- Keeps a torch's live parts from its earthed steel barrel, and makes all the air go through a swirl ring.
- Datum: the top of that ring's flange, 19.5 mm wide and 2 mm thick. The flange lies on a ceramic tube 20 mm outside and 36 mm long.
- Barrel: 25 mm bore. The earthed casing's rim is 32 mm below the datum.
- Cap: its earthed end face, with a 16 mm bore, is 114 mm above the datum.
- A live terminal, 8 mm across flats and 18 mm long, stands on the ring, with its lead rising through the cap. Air comes down the same way at up to 2 bar and must not slip round the outside.
- An O-ring of 16 x 3 mm is available for the top.
- The arc is struck at about 20 kV.
- Ring and ceramic must be held down without play.
- 60 a year.

Voltage decides the lower end. A skirt reaches 30 mm down over flange and ceramic, so a spark would have to creep 28 mm from the flange to get round it. The skirt is 2.25 mm thick, and 20 kV across that is 9 kV/mm, about half of what PTFE stands.

Above the ring the bore is 15 mm, which leaves air room round the terminal and gives a shoulder that bears on the flange. The outside is 24.7 mm, an easy fit in the barrel.

The sleeve ends 0.8 mm short of the cap, and a recess 22 mm wide and 1.6 mm deep holds the O-ring. The 3 mm cord is squeezed to 2.4 mm, or 20 %. That closes the way round the outside and springs sleeve, ring and ceramic down onto their seat. The squeeze is only 0.6 mm, though, and stays between 10 and 30 % only if the gap is right within 0.3 mm. Ordinary tolerances on barrel, ceramic and sleeve can add up to 1.1 mm, so the sleeve's top is faced to suit its torch, 0.8 mm short of the measured distance from flange to cap, before the recess is cut.

PTFE rod is turned and drilled half from each end, since the sleeve is 143 mm long. A chamfer at the skirt leads it into the barrel.

The part in FreeCAD (millimetres):

```python
"""Insulating sleeve. The O-ring in its top sends all the air through the swirl ring, and presses sleeve, ring and ceramic tube onto their seat."""

import FreeCAD as App
import Part
from FreeCAD import Vector

LEAD_IN = 0.5
BARREL_L = 170
BARREL_BORE = 25
BARREL_THREAD = (28, 1.5, 12)
CERAMIC_D = 20
CERAMIC_L = 36
CERAMIC_SEAT = 6
SWIRL_FLANGE = 2
SLEEVE_BORE = 15
SLEEVE_LAP = 30
SLEEVE_SEAL_D, SLEEVE_SEAL_CORD, SLEEVE_RECESS, SLEEVE_GAP = 16, 3, 1.6, 0.8  # squeezed by 20 %
SWIRL_Z = BARREL_THREAD[2] - CERAMIC_SEAT + CERAMIC_L
SLEEVE_L = BARREL_L - BARREL_THREAD[2] - SWIRL_Z - SWIRL_FLANGE - SLEEVE_GAP


def rod(d, z0, z1):
    return Part.makeCylinder(d / 2, z1 - z0, Vector(0, 0, z0))


def lead_in(part, d, *heights):
    """Chamfers the rims of that diameter at these heights."""
    rims = [e for e in part.Edges if isinstance(e.Curve, Part.Circle) and abs(e.Curve.Radius - d / 2) < 1e-3 and any(abs(e.Curve.Center.z - z) < 1e-3 for z in heights)]
    return part.makeChamfer(LEAD_IN, rims)


sleeve = rod(BARREL_BORE - 0.3, -SLEEVE_LAP, SLEEVE_L)
sleeve = sleeve.cut(rod(CERAMIC_D + 0.2, -SLEEVE_LAP, 0))
sleeve = sleeve.cut(rod(SLEEVE_BORE, 0, SLEEVE_L))
sleeve = sleeve.cut(rod(SLEEVE_SEAL_D + 2 * SLEEVE_SEAL_CORD, SLEEVE_L - SLEEVE_RECESS, SLEEVE_L))
sleeve = lead_in(sleeve, BARREL_BORE - 0.3, -SLEEVE_LAP)

result = sleeve
Part.show(result)
```
